On the end of a ball screw, 1,500 a year, a nut has to clamp two bearings through a spacer 17 mm in diameter and hold against 2,150 N of thrust that reverses at every stroke. The screw has an M12 × 1 thread. From the spacer's face there are 9 mm along the shaft before a coupling hub begins. All this lies in a bore 33 mm in diameter, open at its end, from which a tool can reach the nut before the hub goes on; a slot above lets a small key in from the side. It must not work loose, and the screw's thread must survive removal. A tilted nut would bend the shaft's end.

A slotted ring nut would need a special socket, since a hook spanner has no room in a 33 mm bore. A hexagon of 22 mm across flats measures 25.4 mm over its corners and leaves 3.8 mm all round for a socket from the open end.

I turn it from bright C45 hexagon, 8 mm long, which leaves 1 mm to the coupling hub. The bearing face and the thread are cut in one chucking, so the face stands square to the screw. That face is 21 mm across and covers the 17 mm spacer.

At 12 N m the nut pulls with about 12 / (0.2 × 0.012) = 5 kN, more than twice the reversing thrust. A radial M3 hole, 3 mm from the free face, takes a set screw from above. The hole is deep enough for a 2 mm soft pad under a 3 mm screw, so the thread isn't marked.

The part in build123d (millimetres):

```python
"""Locknut. A hexagon, so that a socket tightens it from the open end of the housing. Its face z = locknut_length bears on the spacer."""

from math import radians, tan
from build123d import *

journal_d = 12
locknut_flats = 22
locknut_length = 8
locknut_face_d = 21
locknut_bevel = 30
set_screw_z = 3
DOWN = (Align.CENTER, Align.CENTER, Align.MAX)
BACKWARD = Rot(90, 0, 0)  # turns z to -Y, which is up once the nut is on the screw


def hole(d, depth):
    """A hole down from each current location."""
    Cylinder(d / 2, depth, align=DOWN, mode=Mode.SUBTRACT)


face_r, bevel = locknut_face_d / 2, locknut_length / 4
outer_r = face_r + bevel / tan(radians(locknut_bevel))
with BuildPart() as nut:
    with BuildSketch():
        RegularPolygon(locknut_flats / 2, 6, major_radius=False)
    extrude(amount=locknut_length)
    with BuildSketch(Plane.XZ):
        Polygon((0, 0), (face_r, 0), (outer_r, bevel), (outer_r, locknut_length - bevel), (face_r, locknut_length), (0, locknut_length), align=None)
    revolve(axis=Axis.Z, mode=Mode.INTERSECT)
    Hole(journal_d / 2)  # M12 x 1
    with Locations(Pos(0, -locknut_flats / 2, set_screw_z) * BACKWARD):
        hole(3, locknut_flats / 2)

result = nut.part
```
